Rain, dust and extinguishing powder must stay off the flight electronics at the front of a drone. This cover goes over them and comes off for service. Take x forward from the aircraft's middle, y from the centre line and z from the front deck's top.

- Electronics reach z 40 over x 343 to 435, y ±74. A converter 14 mm high stands at x 389, y −160.
- Two M5 tapped pillars end at z 50, at x 420, y ±104. Their button-head screws have rubber washers 11 mm across, which keep out rain that stands round them.
- The rim follows two side beams, 426 mm apart over their outer faces, which slope 15° down to the nose. It clears the deck and then meets a lower nose shell. Four M8 screw heads, 13 mm across and 8 mm high, stand on the deck at x 356 and 414, y ±198.
- Folded motor pods need everything beyond y ±240.
- Sunlight, hovering vibration, frequent removal.
- 100 a year; no moulding tools over 300 mm.

At about 410 mm wide the cover is too big for our moulding tools, so it is vacuum-formed from ASA sheet, which stands up to sunlight. The wall is 2.3 mm.

Everything is shaped to come off the form. The rim is trimmed above the widest line, the rear end leans 20° and the front end 7° from square to the beams, and the outer edges are rounded to 9 mm. A raised band along the middle, 9 mm high, stiffens the broad top.

The pillars end well below the crown. Two conical wells therefore sink to them, flaring at 28° so that they release too. Each has a flat floor with a 6.5 mm hole, which gives the M5 screw room for the spread of a trimmed sheet part. The rim is routed to follow the beams, rise over the deck and drop again to the nose shell.

On its own, the cover keeps off falling rain, but not blown spray, dust or powder: its rim stands 9 to 10 mm above the deck on either side, about 9 mm above the cross member at its rear end and a few millimetres outside the nose shell. The bay between deck and cross member is open underneath, and the deck itself has windows under the electronics, so foam along the rim would not be enough. The designer of the electronics' open tray is therefore asked to replace it with a gasketed plastic box on the same rubber buffers, with a closed floor, sealed glands for the leads and a membrane vent for the flight controller's barometer. Kept within x 335 to 443, y ±90 and z 15 to 50, it clears the pillars, the wells and the crown, so the cover needs no change for it. The converter is potted and needs no box. Until the box is fitted, the need to keep off blown rain, dust and powder isn't met.

The part in CadQuery (millimetres):

```python
"""Front canopy. Here x runs along the side beams' top, 15 degrees down to the nose, and z square to it; the origin lies at the brief's x 8.4, z 87.4."""

import math
import cadquery as cq


def sin(degrees):
    return math.sin(math.radians(degrees))


def cos(degrees):
    return math.cos(math.radians(degrees))


def tan(degrees):
    return math.tan(math.radians(degrees))


SIDES = (-1, 1)  # right, left
FRAME_Z = 885
STAGGER = 95  # the front arms lie this far below it and the rear arms above, so that they fold past each other
BEAM_SLOPE = 15
BEAM_H = 65
DECK_T = 8
DECK_GAP = 62
DECK_TOP = DECK_GAP / 2 + DECK_T
SHELL_WALL = 2.3
CANOPY_R = 9
BLEND_R = 5
COVER_HOLE = 6.5
NOSE_ROWS = [(185, 217, 102), (290, 215, 104), (380, 210, 103), (450, 201, 97), (505, 187, 82), (550, 169, 54), (580, 154, 22), (604, 140, -14)]  # along the beams' top: x, half width, crown
NOSE_ARCH = (-80, 2.9, 9, 62)  # level of the widest line, fullness, height and half width of the spine
SPINE_BLEND = 4.5
NOSE_ENDS = ((223, 20), (588, 7))  # foot and lean of each flat end
TRIM_R = 8.5  # inside corners of the trimmed rims
NOSE_RIM = [(180, 1), (310, 1), (433, 36, TRIM_R), (448, -17), (556, -27, TRIM_R), (574, -48), (620, -48)]
NOSE_NOTCH = [(-112, -50), (-94, -18, TRIM_R), (94, -18, TRIM_R), (112, -50)]
NOSE_POSTS, NOSE_POST_L, WELL = (420, 104), 50, (9, 28)  # screw wells: radius of the floor, flare
BODY = cq.Location((0, 0, FRAME_Z))
BEAMS = BODY * cq.Location((0, 0, 0), (0, 1, 0), BEAM_SLOPE)
FRONT = BODY * cq.Location((0, 0, -STAGGER))
NOSE = BEAMS * cq.Location((0, 0, BEAM_H / 2))


def post_place(side, z):
    """A place on the axis of a screw post, z above the middle of the front deck."""
    return NOSE.inverse * FRONT * cq.Location((NOSE_POSTS[0], side * NOSE_POSTS[1], z))


def outline(corners):
    """A sketch through corners (u, v) or (u, v, radius)."""
    points = [c[:2] for c in corners]
    sketch = cq.Sketch().polygon([*points, points[0]])
    for u, v, r in (c for c in corners if len(c) > 2):
        sketch = sketch.vertices(cq.selectors.NearestToPointSelector((u, v, 0))).fillet(r).reset()
    return sketch


def beyond(plane):
    """A block that fills the space on the normal's side of a plane."""
    return cq.Workplane(plane).rect(2000, 2000).extrude(1000)


def canopy_point(row, arch, t):
    """A point of the arch at one row (x, half width, crown); t runs from -1 over the crown to 1."""
    (x, half, crown), (low, full, spine, spine_half) = row.toTuple(), arch
    a = 90 * (0.62 * abs(t) + 0.38 * abs(t) ** 3)
    r = (sin(a) ** full + max(cos(a), 0) ** full) ** (-1 / full)
    y = math.copysign(half * r * sin(a), t)
    return cq.Vector(x, y, low + (crown - low) * r * cos(a) - spine / (1 + math.exp((spine_half * half / 190 - abs(y)) / SPINE_BLEND)))


def canopy_body(wall):
    """The front canopy as a solid, drawn in by wall."""
    arch = NOSE_ARCH
    guide = cq.Edge.makeSpline([cq.Vector(*row) for row in NOSE_ROWS])
    wires, steps = [], [k / 20 - 1 for k in range(41)]
    for k in range(15):
        row = guide.positionAt(k / 14)
        ahead, spots = row + guide.tangentAt(k / 14) * 0.1, []
        for t in steps:
            at = canopy_point(row, arch, t)
            near = min(max(t, -0.998), 0.998)
            along = canopy_point(ahead, arch, t) - at
            across = canopy_point(row, arch, near + 0.001) - canopy_point(row, arch, near - 0.001)
            out = along.cross(across).normalized()
            spots.append(at - cq.Vector(0, out.y, out.z) * (wall / (1 - out.x ** 2)))
        wires.append(cq.Wire.assembleEdges([cq.Edge.makeSpline(spots, parameters=steps), cq.Edge.makeLine(spots[-1], spots[0])]))

    body = cq.Workplane(obj=cq.Solid.makeLoft(wires))
    body = body.cut(beyond(cq.Plane((0, 0, arch[0] + 8), (1, 0, 0), (0, 0, -1))))
    for way, (foot, lean) in zip(SIDES, NOSE_ENDS):
        normal = cq.Vector(way * cos(lean), 0, sin(lean))
        face = cq.Plane(cq.Vector(foot, 0, 0) - normal * wall, (0, 1, 0), normal)
        body = body.cut(beyond(face))
        body = (
            body.edges()
            .filter(lambda e: abs(face.toLocalCoords(e.positionAt(0.5)).z) < 0.01 and e.positionAt(0.5).z > arch[0] + 9)
            .fillet(CANOPY_R - wall)
        )
    return body


def rounded_cone(r, flare, height, inset, edge):
    """A cone that widens along z from a flat end, with that end's edge rounded."""
    r -= inset * tan(45 - flare / 2)
    profile = outline([(0, inset), (r, inset, edge - inset), (r + (height - inset) * tan(flare), height), (0, height)])
    return cq.Workplane("XZ").placeSketch(profile).revolve(360, (0, 0, 0), (0, 1, 0))


def nose_form(wall):
    form = canopy_body(wall)
    for side in SIDES:
        place = post_place(side, DECK_TOP + NOSE_POST_L + SHELL_WALL)
        floor = cq.Vector(*place.toTuple()[0])
        form = form.cut(rounded_cone(WELL[0], WELL[1], 40, -wall, 3).val().moved(place))
        # the mouth of the well, where it meets the skin
        form = (
            form.edges()
            .filter(lambda e: e.geomType() not in ("LINE", "CIRCLE") and (e.Center() - floor).Length < 30)
            .fillet(BLEND_R - wall)
        )
    return form


def nose_scrap():
    """What is trimmed off the front canopy, seen from the side."""
    return [*NOSE_RIM, (NOSE_RIM[-1][0], -120), (NOSE_RIM[0][0], -120)]


canopy = nose_form(0).cut(nose_form(SHELL_WALL))
canopy = canopy.cut(cq.Workplane("XZ").placeSketch(outline(nose_scrap())).extrude(250, both=True))
canopy = canopy.cut(cq.Workplane("YZ", origin=(NOSE_RIM[4][0], 0, 0)).placeSketch(outline(NOSE_NOTCH)).extrude(100))
for side in SIDES:
    seat = post_place(side, DECK_TOP + NOSE_POST_L - 1)
    canopy = canopy.cut(cq.Workplane(cq.Plane(seat)).circle(COVER_HOLE / 2).extrude(6))

result = canopy
```
